- Closes the cable channel in the outer face of a robot's knee, and is the part that people see there. Datum: the knee's axis on that face, z outward, y along the channel and away from its exit.
- Channel, 9 mm deep: a round pocket 51 mm across on the axis, then a groove that narrows toward y = −51, where it is open at the edge.
- A 3 mm cable comes out of the axis, makes one loose turn near the pocket's wall and leaves by the groove. The knee turns 135°, and the turn must stay free.
- The pocket's floor is 6.5 mm thick. It has a 23 mm hole on the axis, from which the cable comes, and two M3 threads at x = ±16, right through.
- It must come off with a hex key, lie nearly flush and have no sharp edge, as it knocks against things.
- 400 a year, silver like the leg.

For 400 small caps a year a mould doesn't pay, so it is sintered in PA12 and painted.

The plate follows the channel: a 54 mm disc over the pocket and a tail that narrows to 22 mm over the groove, ending 49 mm from the axis so that the cable can leave beyond it. It stands only 2 mm proud, and its outer edge is bevelled by 1.2 mm.

The screws' threads lie 9 mm down, and tightening over that gap would bend a thin plate. So two 7.4 mm posts reach to the pocket's floor and take the clamping force. They leave nearly 6 mm to the pocket's wall, twice the cable's thickness.

A low ring under the plate, 50.5 mm outside and 1.5 mm deep, centres the cap in the pocket. The M3 heads are countersunk in a round recess 0.6 mm deep.

The part in FreeCAD (millimetres):

```python
"""Knee cap."""

import math
import FreeCAD as App
import Part
from FreeCAD import Vector

SUNK_HEAD = 2.24  # x d, ISO 10642
KNEE_COIL = 51
GROOVE_DEPTH = 9


def belt(a, b):
    """The outline of a belt run round wheels a and b (v, radius), a above b on the y axis."""
    (va, ra), (vb, rb) = a, b
    ny = -(ra - rb) / (va - vb)
    nx = math.sqrt(1 - ny**2)
    a_right, a_left = [Vector(side * ra * nx, va + ra * ny, 0) for side in (1, -1)]
    b_right, b_left = [Vector(side * rb * nx, vb + rb * ny, 0) for side in (1, -1)]
    return Part.Face(Part.Wire([
        Part.Arc(a_right, Vector(0, va + ra, 0), a_left).toShape(),
        Part.LineSegment(a_left, b_left).toShape(),
        Part.Arc(b_left, Vector(0, vb - rb, 0), b_right).toShape(),
        Part.LineSegment(b_right, a_right).toShape(),
    ]))


def ring(inner, outer, z0, z1):
    base = Vector(0, 0, z0)
    return Part.makeCylinder(outer / 2, z1 - z0, base).cut(Part.makeCylinder(inner / 2, z1 - z0, base))


def make_knee_cap():
    d, hole, seat = 3, 3.4, 1.4
    grip = GROOVE_DEPTH + seat
    head = SUNK_HEAD * d
    screws = (-16, 16)

    cap = belt((0, 27), (-38, 11)).extrude(Vector(0, 0, 2))
    cap = cap.makeChamfer(1.2, [e for e in cap.Edges if e.CenterOfMass.z > 2 - 0.01])
    cap = cap.cut(Part.makeCylinder(20, 1, Vector(0, 0, seat)))

    rods = [Part.makeCylinder(7.4 / 2, GROOVE_DEPTH, Vector(x, 0, seat - grip)) for x in screws]
    cap = cap.multiFuse([ring(KNEE_COIL - 4, KNEE_COIL - 0.5, -1.5, 0)] + rods).removeSplitter()

    # Countersunk through holes
    for x in screws:
        cap = cap.cut(Part.makeCylinder(hole / 2, grip + 0.6, Vector(x, 0, seat - grip - 0.5)))
        cap = cap.cut(Part.makeCone(0.5, head / 2 + 0.5, head / 2, Vector(x, 0, seat + 0.5 - head / 2)))
    return cap


result = make_knee_cap()
Part.show(result)
```
